The front of a rubber track runs round a pair of idler wheels, one at each side of a welded sliding fork. Their common axle does not turn. Places count from its middle.

1. It lies in a steel boss of 35.3 mm bore that reaches 41 mm to each side. The fork cannot be taken apart, so the axle has to go in and out endwise.
2. On each side a seal sleeve, two ball bearings and a spacer, all for a 35 mm seat, fill the length from 41 to 123 mm. They slide on by hand and are clamped against the boss.
3. Wheel covers leave room to 141.8 mm.
4. Worst load, reversing at full pull: 16.5 kN on each wheel, at 107.5 mm.
5. One wheel at a time must come off in the field for a track change.
6. 200 a year.

An axle that draws out of a closed fork cannot have a collar, so this one is plain: 34.98 mm from end to end of its seats. The clamped sleeves bear on both ends of the boss and fix it endwise.

Bending is greatest where it leaves the boss: 16.5 kN x 66.5 mm = 1,097 N m, or 261 MPa on 35 mm. Mild steel would yield. Quenched and tempered 42CrMo4, at roughly 750 MPa in this thickness, has a factor of 2.9, and it is turned as supplied, with no heat treatment after.

The seat stops at 122 mm, 1 mm inside the bearing's face, so that the washer clamps the ring. Behind a 4 mm relief, an M24 x 2 thread runs to 140 mm, which takes a washer and a thin nut under the cover. Each end has its own nut, so one wheel comes off while the other stays on, unclamped until the nut is back. The axle is round and loose in the boss, so with nothing to hold it, a spanner on one nut might undo the far one instead. Each end therefore has a hexagon socket, 12 mm across flats and 12 mm deep: a key in it holds the axle, while a cranked ring spanner turns the nut round the key.

The socket is broached in a 12.2 mm hole, drilled 15 mm deep to leave room for the chips. That hole reaches under the relief and leaves 230 mm² of steel there, which yields at 172 kN. A nut tightened with 300 N m pulls with about 60 kN.

CAD program (build123d, mm):

```python
"""Idler axle. Plain, so that it draws out of the welded fork."""

import math
from build123d import *

BEARING_SLIP = 0.02  # taken off the seat of a standing inner ring, which slides on: g6
LEAD = 1  # lead-in chamfers
SIDE_T = 12
BEAM_U = 54
TROUGH_U = BEAM_U - SIDE_T
PACKING = (100, 36, 1)  # only the last counts here
HANGER_U = TROUGH_U - PACKING[2]  # from the axle's middle to each end of the boss
WHEEL_BEARING = (35, 72, 17)
AXLE_SEAT_L = 81
AXLE_THREAD = (24, 2)
AXLE_THREAD_L = 18
AXLE_RELIEF = (21, 4)
AXLE_SOCKET = (12, 12)  # hexagon for the key that holds the axle while a nut is turned: across flats, depth
SOCKET_DRILL = (12.2, 15)  # drilled first, and deeper, for the broach's chips
AXLE_SEAT_D = WHEEL_BEARING[0] - BEARING_SLIP


def step(d, z0, z1, mode=Mode.ADD):
    """A round step about Z."""
    with Locations((0, 0, (z0 + z1) / 2)):
        Cylinder(d / 2, abs(z1 - z0), mode=mode)


def groove(d0, d1, z0, z1):
    with BuildSketch(Plane.XZ) as section:
        Polygon((d0 / 2, z0), (d1 / 2, z0), (d1 / 2, z1), (d0 / 2, z1), align=None)
    revolve(section.sketch, Axis.Z, mode=Mode.SUBTRACT)


def drilled(d, at, along, depth, point=140):
    """A hole from a point on a face, with the drill's cone under its full depth."""
    radial = Plane(at, z_dir=along).x_dir
    with BuildSketch(Plane(at, x_dir=radial, z_dir=radial.cross(Vector(along)))) as section:
        Polygon((0, 0), (d / 2, 0), (d / 2, depth), (0, depth + d / 2 * math.tan(math.radians(90 - point / 2))), align=None)
    revolve(section.sketch, Axis(at, along), mode=Mode.SUBTRACT)


def rims(part, *places):
    """The round edges about Z at each (diameter, height)."""
    return [e for e in part.edges().filter_by(GeomType.CIRCLE) if math.hypot(e.arc_center.X, e.arc_center.Y) < 1e-3
            and any(abs(2 * e.radius - d) < 1e-3 and abs(e.arc_center.Z - z) < 1e-3 for d, z in places)]


middle = 0
half = 0
seat = AXLE_SEAT_D
seat_l = HANGER_U + AXLE_SEAT_L
thread = AXLE_THREAD[0]
thread_l = AXLE_THREAD_L
relief = AXLE_RELIEF

with BuildPart() as part:
    step(thread, -half - seat_l - thread_l, half + seat_l + thread_l)
    step(seat, -half - seat_l, half + seat_l)
    if middle:
        step(middle, -half, half)
    for way in (-1, 1):
        groove(relief[0], thread + 1, way * (half + seat_l), way * (half + seat_l + relief[1]))
        chamfer(rims(part, (seat, way * (half + seat_l))), LEAD / 2)
        chamfer(rims(part, (thread, way * (half + seat_l + thread_l))), 1.5)
        end = way * (half + seat_l + thread_l)
        drilled(SOCKET_DRILL[0], (0, 0, end), (0, 0, -way), SOCKET_DRILL[1])
        with BuildSketch(Plane.XY.offset(end)):
            RegularPolygon(AXLE_SOCKET[0] / 2, 6, major_radius=False)
        extrude(amount=-way * AXLE_SOCKET[1], mode=Mode.SUBTRACT)

result = part.part
```
